The lower half of a two-blade folding propeller's hub sits on a drone motor and carries both blades at up to 14,000 rpm, when each pulls outward with 280 N. From the motor's top face and axis: the shaft ends in a 3 mm pilot, 3 mm high, and two M2 screws at ±4.5 mm pass down through the hub into the motor. The blades pivot at ±12.5 mm on brass bushes 4 mm across and 4.8 mm tall, clamped under a cap 1.5 mm thick there by M2x10 screws that thread into this part; their eyes are 11.2 mm across, and when a blade has folded by 95 degrees its shoulder must meet a round surface 13 mm across about the axis. The cap also needs support in the middle. It works outdoors, must run true, and is needed 800 times a year.

Running true at 14,000 rpm asks for machined seats, and the screws need a metal thread. So it is milled from 6061-T6 flat bar in two set-ups and anodised.

- **Plate:** 3.5 mm thick. An M2x10 has 10 - 1.5 - 4.8 = 3.7 mm left below the bush, so the whole thickness carries thread.
- **Outline:** a round middle and two ears of 3.6 mm radius, joined by straight flanks. Beside the thread an ear has 5.2 x 3.5 mm, or 18 mm². Even if it took the whole 280 N alone, that is 15 MPa of tension. The blade pulls at half the bush's height, 2.4 + 1.75 = 4.15 mm above the middle of the plate, so it also bends the ear: 280 x 4.15 / (5.2 x 3.5² / 6) = 109 MPa. Together that is about 125 MPa, and 6061-T6 yields at some 275 MPa.
- **Boss:** 13 mm across, it is the stop for the folded blades and clears their eyes by 0.4 mm. It rises 4.8 mm above the plate, level with the bushes, so the cap rests on all three.
- **Centre:** a 3 mm bore fits the shaft's pilot and centres the hub. The two screws beside it have 2.2 mm holes and only clamp.

The model, in FreeCAD:

```python
"""Hub base."""

import math
import FreeCAD as App
import Part
from FreeCAD import Vector

PILOT_D = 3
PIVOT_R = 12.5
HUB_SCREW_R = 4.5
HUB_R, EAR_R, HUB_BOSS_D = 7, 3.6, 13
HUB_BASE_T = 3.5
HUB_HOLE = 2.2
BUSH_H = 4.8
CAP_Z = HUB_BASE_T + BUSH_H


def sin(degrees):
    return math.sin(math.radians(degrees))


def cos(degrees):
    return math.cos(math.radians(degrees))


HUB_FLANK = math.degrees(math.acos((HUB_R - EAR_R) / PIVOT_R))  # where the straight flanks touch the hub's circles


def hub_plan():
    """A round middle and two round ears, joined by straight flanks."""
    c, s = cos(HUB_FLANK), sin(HUB_FLANK)
    ear_x, ear_y = PIVOT_R + EAR_R * c, EAR_R * s
    edges = []
    for way in (1, -1):
        ear_start = Vector(way * ear_x, -way * ear_y, 0)
        ear_end = Vector(way * ear_x, way * ear_y, 0)
        middle_start = Vector(way * HUB_R * c, way * HUB_R * s, 0)
        middle_end = Vector(-way * HUB_R * c, way * HUB_R * s, 0)
        edges += [
            Part.Arc(ear_start, Vector(way * (PIVOT_R + EAR_R), 0, 0), ear_end).toShape(),
            Part.LineSegment(ear_end, middle_start).toShape(),
            Part.Arc(middle_start, Vector(0, way * HUB_R, 0), middle_end).toShape(),
            Part.LineSegment(middle_end, Vector(-way * ear_x, way * ear_y, 0)).toShape(),
        ]
    return Part.Face(Part.Wire(edges))


base = hub_plan().extrude(Vector(0, 0, HUB_BASE_T))
base = base.fuse(Part.makeCylinder(HUB_BOSS_D / 2, CAP_Z)).removeSplitter()

holes = [Part.makeCylinder(PILOT_D / 2, CAP_Z)]
for way in (1, -1):
    holes.append(Part.makeCylinder(HUB_HOLE / 2, CAP_Z, Vector(way * HUB_SCREW_R, 0, 0)))
    holes.append(Part.makeCylinder(2 / 2, CAP_Z, Vector(way * PIVOT_R, 0, 0)))  # tapped M2
base = base.cut(holes)

result = base
Part.show(result)
```
